Two identical direct-drive motors steady the camera. This is their fixed part. Heights run from the mounting face toward the rotor.

- Mounting: an 18 bore at least 2 deep, and M2 screws on a 12.5 radius at 45 degrees that enter 3 mm.
- Bearings, 5 x 13 x 4: at 1.3 to 5.3 and 7.4 to 11.4. A wave washer, 12.8 x 11 and 0.8 high as fitted, loads the rear outer ring.
- Stator: 15.05 bore, resting at 5.7.
- Turning magnet ring: 33 outside, reaching down to 4.5.
- Angle sensor: a 15 mm round board whose inner face lies 1.6 below the mounting face, centred on the shaft.

Sensor and winding leads leave on the same side. A 20 N hand load on the camera puts up to 270 N on the front bearing. It must run true, since play shows in the pictures. Yearly need: 300.

Stator, bearings and angle sensor must share one axis, so I turn all their seats on one part, in 6061-T6.

The flange is 33 across and 4 thick, 0.5 clear of the magnet ring. A 15 mm tube rises from it for the stator, which rests on a step at 5.7. The front bearing is pressed into a 12.99 seat. The wall there is 1 mm, and 270 N over 13 x 4 is only 5.2 MPa.

The rear bore is 13.02, so the washer can push that bearing and take out the play before I bond it. A rib between the bores, 1.3 thick with an 11 mm opening, backs the front ring on one side and the washer on the other.

Behind the face a 17.96 spigot centres the motor. Its end has a 15.2 recess for the sensor board. Two slots, each 4 wide, lead the sensor's wires out under the flange and the winding's through it.

CAD program (build123d, mm):

```python
"""Gimbal motor base."""

import math
from build123d import *

LEAD_IN = 0.3
BEARING_GRIP = 0.005  # by which a seat is smaller than its bearing, a side
GM_D = 33
GM_L = 14.5
GM_BASE_T = 4
GM_BOLT_R = 12.5
GM_SLOT_W, GM_SLOTS = 4, [(5.8, 1), (9.2, GM_BASE_T)]  # radius and height of the ways out for the sensor's leads and the winding's
GM_BEARING, GM_BEARINGS_Z = (5, 13, 4), (1.3, 7.4)  # 695
GM_SPACER_Z = GM_BEARINGS_Z[0] + GM_BEARING[2]
GM_NOSE = GM_BEARINGS_Z[1] + GM_BEARING[2]
GM_SPRING = dict(d=12.8, bore=11, t=0.15, high=0.8)
GM_BASE_OUTSIDE = [(8.68, -2), (8.98, -1.7), (8.98, 0), (GM_D / 2 - 0.3, 0), (GM_D / 2, 0.3), (GM_D / 2, GM_BASE_T), (8.7, GM_BASE_T), (8.7, 5.7), (7.5, 5.7), (7.5, GM_NOSE - LEAD_IN), (7.2, GM_NOSE)]
GM_SEAT, GM_SLIP, GM_WAIST, ENCODER_Z = GM_BEARING[1] / 2 - BEARING_GRIP, GM_BEARING[1] / 2 + 0.01, GM_SPACER_Z + GM_SPRING["high"], -1.6
GM_BASE_INSIDE = [(6.75, GM_NOSE), (GM_SEAT, GM_NOSE - LEAD_IN), (GM_SEAT, GM_BEARINGS_Z[1]), (5.5, GM_BEARINGS_Z[1]), (5.5, GM_WAIST), (GM_SLIP, GM_WAIST), (GM_SLIP, ENCODER_Z + LEAD_IN), (6.8, ENCODER_Z), (7.6, ENCODER_Z), (7.6, -2)]


def polar(radius, angle):
    return radius * math.cos(math.radians(angle)), radius * math.sin(math.radians(angle))


def bolt_circle(radius, first=45, count=4):
    return [polar(radius, first + k * 360 / count) for k in range(count)]


def outline(points, radius=0, plane=Plane.XY):
    with BuildSketch(plane) as sketch:
        with BuildLine():
            Polyline(*points, close=True)
        make_face()
        if radius:
            fillet(sketch.vertices(), radius)
    return sketch.sketch


def section(profile):
    """Half the section of a round piece, from (radius, height) points."""
    return outline(profile, plane=Plane.XZ)


def discs(points, d, plane=Plane.XY):
    with BuildSketch(plane) as sketch:
        with Locations(*points):
            Circle(d / 2)
    return sketch.sketch


def level(z):
    return Plane.XY.offset(z)


def cut(sketch, depth, plane=Plane.XY):
    extrude(sketch, amount=depth, dir=plane.z_dir, mode=Mode.SUBTRACT)


def holes(plane, d, depth, points=((0, 0),)):
    """Holes that go into the face on that plane."""
    cut(discs(points, d, plane), -depth, plane)


with BuildPart() as base:
    revolve(section(GM_BASE_OUTSIDE + GM_BASE_INSIDE), Axis.Z)
    holes(level(GM_BASE_T), 2, GM_BASE_T, bolt_circle(GM_BOLT_R))
    for start, height in GM_SLOTS:
        with BuildSketch(level(height)), Locations((start + 10, 0)):
            SlotOverall(20, GM_SLOT_W)
        extrude(amount=-GM_L, mode=Mode.SUBTRACT)

result = base.part
```
